- Closes the top of a valve's spindle bore and holds a second, renewable spindle seal.
- Heights start at the floor of the body's counterbore.
- Body: counterbore Ø17; thread M18 x 1 from 1.6 to 9.5; above that a recess Ø18.5.
- On the floor lies a copper ring, 12.2 x 16 x 1.5 mm, which this part must crush to seal.
- Spindle: Ø11.95, running right through, with a 1.8 mm O-ring in a groove 9.1 mm in diameter and 2.5 mm wide, centred at 4.5. Below the copper ring the spindle has a collar, Ø13.8, which turns in a Ø14 hole in the floor with its top at -0.3; this part, through the copper ring, keeps the spindle from rising. The O-ring is already on the spindle when this part comes down over it.
- A plate turns with the spindle from 9.8 upwards and must not be touched.
- It is tightened to 15 N m from above, with the spindle standing through the tool.
- Oil up to 100 °C and damp air. 4,000 a year.

Brass C360 turns quickly and won't rust into a steel thread that must come undone years later. The sealing face, bore and thread are cut in one chucking, so the face presses squarely on the copper.

The part is 7.5 mm long. On its 1.5 mm ring it ends at 9 mm, inside the thread and 0.8 mm below the turning plate.

The bore is 12.15 mm, which squeezes the O-ring by 15% and leaves 0.1 mm a side, so the gland doesn't act as a bearing. A 60° cone opens the lower end to 12.8 mm. The O-ring measures 12.7 mm on the spindle, so it slips in without being cut.

A 1 mm nose, 16.6 mm across, finds the hole before the thread bites. Four notches in the top, 3 mm wide and 2 mm deep, take a pegged socket that fits over the spindle. They end above the O-ring's groove.

CAD program (build123d, mm):

```python
"""Gland. Z = 0 is its underside, which rests on the copper ring, 1.5 mm above the floor of the body's counterbore."""

from build123d import *

ENTRY_D, ENTRY_ANGLE = 12.8, 60  # cone at the lower end that leads the O-ring in
GLAND_D = 18
GLAND_L = 7.5
GLAND_BORE = 12.15
GLAND_NOSE, GLAND_LEAD = 1, 0.7
NOTCH_W, NOTCH_DEPTH = 3, 2  # four notches for a pegged socket

crest, nose = GLAND_D / 2, GLAND_D / 2 - GLAND_LEAD
with BuildPart() as gland:
    with BuildSketch(Plane.XZ):
        Polygon((0, 0), (nose, 0), (nose, GLAND_NOSE), (crest, GLAND_NOSE + GLAND_LEAD),
                (crest, GLAND_L - GLAND_LEAD), (nose, GLAND_L), (0, GLAND_L), align=None)
    revolve(axis=Axis.Z)
    with Locations(-Plane.XY):
        CounterSinkHole(GLAND_BORE / 2, ENTRY_D / 2, counter_sink_angle=ENTRY_ANGLE)
    with BuildSketch(Plane.XY.offset(GLAND_L)):
        with PolarLocations(crest, 4):
            Rectangle(crest, NOTCH_W)
    extrude(amount=-NOTCH_DEPTH, mode=Mode.SUBTRACT)

result = gland.part
```
